The second of three telescoping stages in a tow mast. Distances run up from this stage's lower end; "right" is one narrow side.

The inner stage is 43 x 25 mm outside, with faces curved to 46 mm radius. The outer stage is 51.2 x 33.2 mm inside, its faces concentric with those. Sliding liners need 1.3 mm between stages, all round.

- At 7: a 6 mm sprung pin comes out on the right, and a 3 mm pin holds its housing on the left.
- At 307, right: the inner stage's 6 mm pin locks. At 24, right: its cone rests when the mast is down, in a 4 mm hole.
- At 332 and 352, both sides: 4.18 mm studs of the inner stage's liners, pressed into 4 mm holes. The liners' collar lies from 368 to 369.

Raised, it leaves the outer stage at 83. A 150 N pull, forward or backward across the wide faces, acts 604 mm above that. It must slide without twisting. 3,000 a year, outdoors but dry.

The gaps fix the section: 1.3 mm outside the inner stage gives 45.6 x 27.6 mm inside, and 1.3 mm inside the outer one gives 48.6 x 30.6 mm outside. That leaves a 1.5 mm wall. A constant curved section is an extrusion, and 6063 comes out of the die with a surface fit to slide on. The curved shape itself prevents twisting.

The pull bends the tube with 150 × 0.604 = 91 N m where it leaves the outer stage. With a section modulus of about 1,600 mm³ that is 57 MPa, about a third of the 170 MPa at which 6063 yields in temper T6, so the tube is ordered in that temper.

The tube is cut to 368 mm, so the liners' collar rests on its end. All holes lie in the middle of the narrow sides, on the neutral axis of that bending, so they hardly weaken it. The pin's way at 7 mm is 6.1 mm wide for a close guide; the lock hole at 307 mm is 6.5 mm, so the pin finds it. Anodising follows the drilling.

The part in build123d (millimetres):

```python
"""Middle tube. Z runs up along it, with its lower end at z = -89; right is +X."""

import math
from build123d import *

MAST_W, MAST_D, MAST_ARC, MAST_WALL, MAST_STEP = 43, 25, 46, 1.5, 2.8  # the top tube; each further one is a step larger all round
OUTER_TUBE, MIDDLE_TUBE, TOP_TUBE = (-371.1, -6), (-89, 279), (211, 549)
LOCK_AT, LOWER_TRAVEL, UPPER_TRAVEL = 7, 278, 283  # each lock lies so far above its tube's end
LOWER_LOCK, UPPER_LOCK = MIDDLE_TUBE[0] + LOCK_AT, TOP_TUBE[0] + LOCK_AT
NECK_PINS = (528, 541)
SHOE_STUDS = (16, 36)
SHOE_STUD_D = 4
LOCK_D = 6
DETENT_D = 4


def round_bar(plane, spots, diameter, depth, flare=0, mode=Mode.ADD):
    """Round bodies that start on the plane and run behind it, widening by flare degrees a side."""
    root = diameter / 2 + depth * math.tan(math.radians(flare))
    seats = [Plane(plane.from_local_coords((*spot, -depth)), plane.x_dir, plane.z_dir) for spot in spots]
    add([Solid.make_cone(root, diameter / 2, depth, seat) if flare else Solid.make_cylinder(root, depth, seat) for seat in seats], mode=mode)


def holes(plane, spots, diameter, depth, draft=0):
    round_bar(plane, spots, diameter, depth, -draft, Mode.SUBTRACT)


def plane_x(x, way=1):
    """The plane across X, with (way * y, z) as its coordinates; it faces way along X."""
    return Plane((x, 0, 0), (0, way, 0), (way, 0, 0))


def plane_z(z, way=1):
    """The plane across Z, with (way * x, y) as its coordinates; it faces way along Z."""
    return Plane((0, 0, z), (way, 0, 0), (0, 0, way))


def mast_section(step, play=0):
    """The lens-shaped section of a mast tube: 0 is the top tube, 2 the outer one."""
    grow = step * MAST_STEP + play
    with BuildSketch() as section:
        Rectangle(MAST_W + 2 * grow, 2 * MAST_D)
        for side in (-1, 1):
            with Locations((0, side * (MAST_ARC - MAST_D / 2))):
                Circle(MAST_ARC + grow, mode=Mode.INTERSECT)
        fillet(section.vertices(), max(1.5 + grow, 0.4))
    return section.sketch.face()


def tube_side(step):
    return MAST_W / 2 + step * MAST_STEP


TUBES = (TOP_TUBE, MIDDLE_TUBE, OUTER_TUBE)
LOCK_GUIDE, LOCK_HOLE, NECK_PIN = LOCK_D + 0.1, LOCK_D + 0.5, (3, 10)
NECK_HOLES = [(place, NECK_PIN[0]) for place in NECK_PINS]
MIDDLE_STUDS, OUTER_STUDS = ([(ends[1] - down, SHOE_STUD_D) for down in SHOE_STUDS] for ends in TUBES[1:])
TUBE_HOLES = [{1: [(UPPER_LOCK, LOCK_GUIDE), *NECK_HOLES], -1: [(UPPER_LOCK, NECK_PIN[0]), *NECK_HOLES]},
              {1: [(LOWER_LOCK, LOCK_GUIDE), (UPPER_LOCK - UPPER_TRAVEL, DETENT_D), (UPPER_LOCK, LOCK_HOLE), *MIDDLE_STUDS], -1: [(LOWER_LOCK, NECK_PIN[0]), *MIDDLE_STUDS]},
              {1: [(LOWER_LOCK - LOWER_TRAVEL, DETENT_D), (LOWER_LOCK, LOCK_HOLE), *OUTER_STUDS], -1: OUTER_STUDS}]
step = 1

low, high = TUBES[step]
with BuildPart() as tube:
    extrude(plane_z(low) * mast_section(step), high - low)
    extrude(plane_z(low) * mast_section(step, -MAST_WALL), high - low, mode=Mode.SUBTRACT)
    for way, drilled in TUBE_HOLES[step].items():
        for place, diameter in drilled:
            holes(plane_x(way * tube_side(step), way), [(0, place)], diameter, 4)

result = tube.part
```
